- Closes the motor of a robot joint and carries what lies behind it.
- Datum: housing's rear face and axis; rearward is plus, y is up.
- Housing: 95 mm bore; eight M3 threads on a 100 mm circle, first 22.5° from the top. Outside 99.7 mm across at the rear face, with a 6.7 mm rib round each thread and, at the top, a ridge 16.7 mm wide out to radius 52.9.
- Rotor bearing: 13 × 4 mm, front at −1.5, pushed forward by a wave washer that needs 1 mm behind it.
- Encoder wheel's bearing: 9 × 4 mm, at y = −12.75, front at −0.7. Gears turn from +5.3.
- Circuit board: underside at +11; M2.5 screws at x = ±26, y = ±16.5.
- Cover: seats at +12; M2.5 screws at radius 37.6, at 45° and so on. Inside diameter 83.6 at its foot.
- Motor plug: 28 × 7 mm, at y = 36, passes through; 2.2 mm screws at x = ±17, y = 35.
- Motor's leads: come to the plug from the housing's wall at the top, on a saddle 11.4 mm wide, and reach back to −0.5. They need a way through whatever enters the bore there.
- The cover's socket openings, in flats at x = ±40.7, need closing below the sockets: on −x, 11.6 mm wide at the foot, to +5.8; on +x at y = ±6, 8.8 mm wide at the foot, to +11. Their sides lean in by 2°.
- Rotor web ends at −2.3.
- 6,000 a year.

So many heights on one thin plate suit a die casting: A380, with bosses, posts and sills cast and only joint face, spigot, seats, post tops and holes machined. The outside is painted.

The spigot is drawn 94.98 mm across, which shows the mean play of 0.02 mm. It is made to 95 js6 for the housing's H7 bore, so the fit runs from 0.011 mm tight to 0.046 mm loose. It holds the rotor bearing on the motor's axis, which a small air gap needs. The web is 1.5 mm thick, stiffened by crossed ribs 1.4 mm high that stay clear of the rotor.

Both bearings sit in bosses with 2 mm walls, 1.75 mm between the two seats. The rotor bearing slides in its seat, so the wave washer can preload it; the wheel's bearing is pressed in. The bosses end at +4.3, 1 mm short of the gears.

Eight drafted posts, 5.2 mm across at the top, take board and cover. The plug's window flares by 20° toward the motor, so the plate finds the plug as it goes down. Low curved ribs centre the cover, and three sills fill its openings below the sockets.

The sides of the crossed ribs, the curved ribs and the plate's edge lean in by 2°, as the posts' do; without draft they would drag in the die. Both kinds of rib thin from 1.6 mm at the foot to 1.5 mm at the top. The edge leans from the joint face, where it meets the housing's outline.

The part in CadQuery (millimetres):

```python
"""Rear plate. Die-cast end shield: closes the motor and carries the rear bearing, the encoder wheel, the board and the cover.

z runs rearward from the housing's front face; the brief's datum, the housing's rear face, is at z = 38.
"""

from math import atan2, cos, degrees, hypot, radians, sin, tan
import cadquery as cq

DRUM_D, DRUM_LENGTH, DRUM_DRAFT = 99, 38, 0.5
RIB_COUNT, RIB_CIRCLE, RIB_D, RIB_BLEND = 8, 100, 6, 2
RIB_ANGLES = [(k + 0.5) * 360 / RIB_COUNT for k in range(RIB_COUNT)]
RIBS = [(RIB_CIRCLE / 2 * cos(radians(a)), RIB_CIRCLE / 2 * sin(radians(a))) for a in RIB_ANGLES]
RIDGE_WIDTH, RIDGE_R, RIDGE_EDGE = 16, 52.6, 1
LEAD_IN = 0.3
DRUM_BORE = 95
ROTOR_BEARING = (5, 13, 4)
REAR_BEARING_Z = 36.5
WHEEL_BEARING, WHEEL_BEARING_Z = (4, 9, 4), 37.3  # 684
SMALL_SEAT_PRESS = 0.01
SLIP = 0.01
MODULE = 0.5
PILOT_PLAY = 0.02
PLATE_THICK, PLATE_EDGE, RIB_CLEARANCE = 2, 0.5, 3.2
PLATE_BACK = DRUM_LENGTH + PLATE_THICK
PLATE_WEB, SPIGOT_D, SPIGOT_BORE, SPIGOT_Z = 1.5, DRUM_BORE - PILOT_PLAY, 91.5, 35.5  # an end shield's fit, H7/js6: the screws draw a tight one home
BOSS_WALL, BOSS_END, BOSS_DRAFT, BLEND, WAVE_GAP, BOSS_LIP_D, WHEEL_LIP_D = 2, 42.3, 2, 0.6, 1, 10, 7.5  # the ribs and the plate's edge have the bosses' draft
POST_D, SMALL_THREAD, SMALL_MOUTH = 5.2, 5.5, 2.9
NOTCH, NOTCH_Y, WINDOW_DRAFT = (16, 6), 48.3, 20  # ways for the leads and the motor's plug
PLATE_RIB, PLATE_RIB_HEIGHT, COVER_PILOT_WIDTH, COVER_PILOT_GAP, COVER_PLAY = 1.6, 1.4, 56, 40, 0.25
COVER_D = 86.6
COVER_FLATS = 81.4
COVER_WALL = 1.5
COVER_SCREW_R = 37.6
COVER_SEAT = 50
PORT_PLAY, PORT_DRAFT, SILL_THICK = 0.3, 2, 2.2  # a close window for each socket
COVER_SCREW_ANGLES = [45, 135, 225, 315]
COVER_SCREWS = [(COVER_SCREW_R * cos(radians(a)), COVER_SCREW_R * sin(radians(a))) for a in COVER_SCREW_ANGLES]
PINION_TEETH = 24
WHEEL_TEETH = 27
WHEEL_Y = -MODULE * (PINION_TEETH + WHEEL_TEETH) / 2
PLATE_POCKETS = [(0, ROTOR_BEARING[1] + SLIP, REAR_BEARING_Z, REAR_BEARING_Z + ROTOR_BEARING[2] + WAVE_GAP, BOSS_LIP_D),
                 (WHEEL_Y, WHEEL_BEARING[1] - SMALL_SEAT_PRESS, WHEEL_BEARING_Z, WHEEL_BEARING_Z + WHEEL_BEARING[2], WHEEL_LIP_D)]  # y, seat, front, floor, lip
BOARD_Z = 49
BOARD_THICK = 1.6
BOARD_TOP = BOARD_Z + BOARD_THICK
BOARD_SCREWS = [(x, y) for x in (-26, 26) for y in (-16.5, 16.5)]
XT30, JST_GH = (9.9, 9, 5.2), (5.75, 4.05, 4.25)  # width, depth, height of these standard sockets
CAN_SOCKET_YS = (-6, 6)
TAB_WIDTH = 7.2
PORTS = [(-1, 0, XT30[0] + 0.5, BOARD_Z - XT30[2], BOARD_Z), *[(1, y, TAB_WIDTH, BOARD_Z, BOARD_TOP + JST_GH[2]) for y in CAN_SOCKET_YS]]  # side, y, width, foot, top of what passes
PLUG = (28, 7)
PLUG_Y = 36
PLUG_PLAY = 0.15
PLUG_SCREWS = [(-17, 35), (17, 35)]
PLUG_SCREW_HOLE = 2.4
METRIC = {2.5: (0.45, 2.05, 2.9, 4.5, 2), 3: (0.5, 2.5, 3.4, 5.5, 2.5), 5: (0.8, 4.2, 5.5, 8.5, 4)}
DRILL_POINT = 140


def lean(length, angle):
    return length * tan(radians(angle))


def turned(*corners):
    """A round piece from the corners (r, z) of its section; a third number is the corner's radius."""
    points = [corner[:2] for corner in corners]
    section = cq.Sketch().polygon([*points, points[0]])
    for r, z, radius in (corner for corner in corners if len(corner) == 3):
        section = section.reset().vertices(cq.NearestToPointSelector((r, z, 0))).fillet(radius)
    return cq.Workplane("XZ").placeSketch(section.reset()).revolve(360, (0, 0, 0), (0, 1, 0))


def drilled_depth(size, thread):
    return thread + 2 * METRIC[size][0]


def tapped_hole(size, thread, mouth):
    """A blind, countersunk metric thread that runs from z = 0 toward -z."""
    core, depth = METRIC[size][1] / 2, drilled_depth(size, thread)
    return turned((0, 0), (mouth / 2, 0), (size / 2, -(mouth - size) / 2), (size / 2, -thread), (core, -thread), (core, -depth), (0, -depth - lean(core, 90 - DRILL_POINT / 2)))


def drum_outline(grow=0):
    """The housing's outline, with its eight ribs and the ridge for the leads."""
    at_radius = lambda r: lambda v: abs(hypot(v.X, v.Y) - r - grow) < 0.01 and abs(v.Y) > 1
    return (
        cq.Sketch()
        .circle(RIDGE_R + grow)
        .push([(0, DRUM_D / 2)])
        .rect(RIDGE_WIDTH + 2 * grow, DRUM_D, mode="i")
        .reset()
        .circle(DRUM_D / 2 + grow)
        .push(RIBS)
        .circle(RIB_D / 2 + grow)
        .reset()
        .clean()
        .vertices()
        .filter(at_radius(RIDGE_R))
        .fillet(RIDGE_EDGE + grow)
        .reset()
        .vertices()
        .filter(at_radius(DRUM_D / 2))
        .fillet(RIB_BLEND - grow)
        .reset()
    )


def rectangle(width, height, y=0, rotation=0):
    """A rectangle's outline as a function of its growth."""
    return lambda grow: cq.Sketch().push([(0, y)]).rect(width + 2 * grow, height + 2 * grow, rotation).reset()


def drafted(outline, start, end, angle):
    """A prism from the depth start to end whose sides lean in by the angle; the outline is a function of its growth."""
    far = outline(-lean(abs(end - start), angle)).moved(cq.Location((0, 0, end - start)))
    return cq.Workplane("XY", origin=(0, 0, start)).placeSketch(outline(0), far).loft(ruled=True)


def boss(d, foot, top, angle=BOSS_DRAFT, blend=BLEND):
    """A cast boss of diameter d at its top, with a radius at its foot."""
    r, sunk = d / 2 + lean(abs(top - foot), angle), foot + (0.2 if foot > top else -0.2)
    return turned((0, sunk), (r + 2 * blend, sunk), (r + 2 * blend, foot), (r, foot, blend), (d / 2, top), (0, top))


def plug_window():
    """Flared toward the motor, so that it finds the plug."""
    depth = PLATE_WEB + 0.5
    length, width = (size + 4 * PLUG_PLAY for size in PLUG)
    flare = 2 * lean(depth, WINDOW_DRAFT)
    return (
        cq.Workplane("XY", origin=(0, PLUG_Y, PLATE_BACK))
        .slot2D(length, width)
        .workplane(offset=-depth)
        .slot2D(length + flare, width + flare)
        .loft(ruled=True)
    )


def port_width(width, top, z):
    """A window's width at the depth z; it narrows toward its top."""
    return width + 2 * PORT_PLAY + 2 * lean(top + PORT_PLAY - z, PORT_DRAFT)


def port_sill(side, y, width, foot, top):
    """Closes one of the cover's windows below its socket."""
    size = SILL_THICK, port_width(width, top, PLATE_BACK) - 2 * PORT_PLAY
    outline = lambda grow: cq.Sketch().rect(size[0] + 2 * grow, size[1] + 2 * grow).vertices().fillet(0.8 + grow).reset()
    base = cq.Workplane("XY", origin=(0, 0, PLATE_BACK - 0.2)).box(size[0] + 3 * BLEND, size[1] + 3 * BLEND, 0.2, centered=(True, True, False))
    reach = size[0] / 2 + BLEND / 2, size[1] / 2 + BLEND / 2
    foot_edges = cq.selectors.BoxSelector((-reach[0], -reach[1], PLATE_BACK - 0.1), (reach[0], reach[1], PLATE_BACK + 0.1), boundingbox=True)
    return (
        drafted(outline, PLATE_BACK, foot - PORT_PLAY, PORT_DRAFT)
        .union(base)
        .edges(foot_edges)
        .fillet(BLEND)
        .translate((side * (COVER_FLATS - SILL_THICK) / 2, y, 0))
    )


def cover_pilots():
    """Low ribs that centre the cover."""
    outer, crest = COVER_D / 2 - COVER_WALL - COVER_PLAY, PLATE_BACK + PLATE_RIB_HEIGHT
    inner, inset = outer - PLATE_RIB, lean(PLATE_RIB_HEIGHT, BOSS_DRAFT)
    return (
        turned((inner, PLATE_BACK), (outer, PLATE_BACK), (outer - inset, crest), (inner + inset, crest))
        .intersect(drafted(rectangle(COVER_PILOT_WIDTH, COVER_D), PLATE_BACK, crest, BOSS_DRAFT))
        .cut(drafted(rectangle(COVER_PILOT_GAP, COVER_D, COVER_D / 2), PLATE_BACK, crest, -BOSS_DRAFT))
    )


def plate_casting():
    """The rear plate before its holes."""
    web, spigot, c = PLATE_BACK - PLATE_WEB, SPIGOT_D / 2, LEAD_IN
    plate = (
        drafted(lambda grow: drum_outline(lean(DRUM_LENGTH, DRUM_DRAFT) + grow), DRUM_LENGTH, PLATE_BACK, BOSS_DRAFT)
        .faces(">Z")
        .edges()
        .fillet(PLATE_EDGE)
    )
    # Spigot, web, bosses, pilots, sills and ribs
    plate = plate.union(turned((0, SPIGOT_Z), (spigot - c, SPIGOT_Z), (spigot, SPIGOT_Z + c), (spigot, DRUM_LENGTH), (0, DRUM_LENGTH)))
    plate = plate.cut(turned((0, SPIGOT_Z), (SPIGOT_BORE / 2, SPIGOT_Z), (SPIGOT_BORE / 2 - lean(web - SPIGOT_Z, 5), web, 0.8), (0, web)))
    plate = plate.cut(drafted(rectangle(*NOTCH, NOTCH_Y - NOTCH[1] / 2), web, SPIGOT_Z - 1, -5))
    for y, bearing, front in ((0, ROTOR_BEARING, REAR_BEARING_Z), (WHEEL_Y, WHEEL_BEARING, WHEEL_BEARING_Z)):
        plate = plate.union(boss(bearing[1] + 2 * BOSS_WALL, web, front).translate((0, y, 0)))
        plate = plate.union(boss(bearing[1] + 2 * BOSS_WALL, PLATE_BACK, BOSS_END).translate((0, y, 0)))
    for x, y in BOARD_SCREWS[:2]:
        plate = plate.union(drafted(rectangle(SPIGOT_BORE + 1, PLATE_RIB, rotation=degrees(atan2(y, x))), web, web - PLATE_RIB_HEIGHT, BOSS_DRAFT))
    plate = plate.union(cover_pilots())
    for port in PORTS:
        plate = plate.union(port_sill(*port))
    for top, places in ((BOARD_Z, BOARD_SCREWS), (COVER_SEAT, COVER_SCREWS)):
        for x, y in places:
            plate = plate.union(boss(POST_D, PLATE_BACK, top).translate((x, y, 0)))
    return plate.cut(plug_window())


def bearing_pocket(d, front, end, lip_d):
    return turned((0, front - 1), (d / 2 + LEAD_IN + 1, front - 1), (d / 2, front + LEAD_IN), (d / 2, end), (lip_d / 2, end), (lip_d / 2, BOSS_END), (0, BOSS_END))


# Holes for the ribs' and the plug's screws, bearing seats and threads
plate = (
    plate_casting()
    .copyWorkplane(cq.Workplane("XY", origin=(0, 0, PLATE_BACK)))
    .pushPoints(RIBS)
    .hole(RIB_CLEARANCE)
    .pushPoints(PLUG_SCREWS)
    .hole(PLUG_SCREW_HOLE)
)
for y, *pocket in PLATE_POCKETS:
    plate = plate.cut(bearing_pocket(*pocket).translate((0, y, 0)))
for top, places in ((BOARD_Z, BOARD_SCREWS), (COVER_SEAT, COVER_SCREWS)):
    for x, y in places:
        plate = plate.cut(tapped_hole(2.5, SMALL_THREAD, SMALL_MOUTH).translate((x, y, top)))

result = plate
```
